- Covers the cables that climb one leg of a gantry.
- The leg is a steel post with a flat face 300 mm wide. The cable run's centre lies 30 mm to one side of the post's middle.
- Seven cables lie side by side: two of 14 mm, two of 12 mm and three of 8 mm.
- They leave a connector box whose glands end 1,154 mm above the floor, and need about 200 mm to draw together.
- The post ends at 2,250 mm. Above it the cables turn into an open tray.
- Cables are added or changed on site, so the cover must come off without unplugging any.
- Knocks from panels and trolleys; wood dust. 30 a year.

A cover that lifts straight off has to be open at the back, with the post as its fourth wall. That leads to a top hat: a channel with a flange along each side, bent from one sheet.

The cables add up to 76 mm. I make the inside 140 mm wide, which leaves about 9 mm a cable for fingers, ties and one or two additions. It is 40 mm deep, so even the 14 mm cables lie loose. The duct runs from 1,400 to 2,230 mm: below it the cables have 246 mm to draw together, and above it 20 mm of post is left.

Sheet steel DC01, 2 mm thick, takes a knock that would crack a plastic trunking, and bends cleanly at a 3 mm radius. Each flange has three holes for M6 screws, 375 mm apart. Outline and holes are laser-cut before four bends, so 30 a year need no tooling.

The part in build123d (millimetres):

```python
"""Duct. A top hat along z; y = 0 lies on the post."""

from build123d import *

CLEAR = {4: 4.5, 5: 5.5, 6: 6.6, 8: 9, 10: 11, 12: 13.5, 16: 17.5}
DUCT_W = 140
DUCT_DEEP = 40
DUCT_Z = (1400, 2230)  # from, to
DUCT_FLANGE = 28
DUCT_BOLTS = (1440, 1815, 2190)
DUCT_T = 2
FRONT = (0, -1, 0)
UNDER = (Align.CENTER, Align.CENTER, Align.MAX)
BOTH = (-1, 1)


def facing(point, way):
    """A place at a point, with its z along a way."""
    return Location(Plane(point, x_dir=(0, 1, 0) if abs(way[0]) > 0.9 else (1, 0, 0), z_dir=way))


def holes(points, way, d, depth):
    """Holes into a face that looks along way."""
    with Locations(*[facing(p, way) for p in points]):
        Cylinder(d / 2, depth, align=UNDER, mode=Mode.SUBTRACT)


def outline(points, plane=Plane.XY):
    """A face through corners (u, v) or (u, v, radius)."""
    with BuildSketch() as sketch:
        Polygon(*[p[:2] for p in points], align=None)
        for u, v, radius in (p for p in points if len(p) > 2):
            fillet(sketch.vertices().sort_by_distance((u, v, 0))[0], radius)
    face = sketch.face()
    return plane.from_local_coords(face if face.normal_at().Z > 0 else -face)


def folded(points, t, r, plane):
    """The section of a bent sheet. points: the corners of one face; the metal lies to their left."""
    path = [Vector(*p) for p in points]
    ways = [(b - a).normalized() for a, b in zip(path, path[1:])]
    near, far = [], []
    for p, a, b in zip(path, [ways[0], *ways], [*ways, ways[-1]]):
        q, turn = p + Vector(-a.Y - b.Y, a.X + b.X) * (t / (1 + a.dot(b))), a.cross(b).Z
        radii = [(), ()] if abs(turn) < 1e-6 else [(r + t,), (r,)] if turn > 0 else [(r,), (r + t,)]
        near.append((p.X, p.Y, *radii[0]))
        far.append((q.X, q.Y, *radii[1]))
    return outline(near + far[::-1], plane)


a, b, (low, high) = DUCT_W / 2, DUCT_W / 2 + DUCT_FLANGE, DUCT_Z
with BuildPart() as part:
    extrude(folded([(-b, 0), (-a, 0), (-a, DUCT_DEEP), (a, DUCT_DEEP), (a, 0), (b, 0)], DUCT_T, 3, Plane.XY.offset(low)), high - low)
    holes([(s * (DUCT_W + DUCT_FLANGE + 4) / 2, 0, z) for s in BOTH for z in DUCT_BOLTS], FRONT, CLEAR[6], DUCT_T)

result = part.part
```
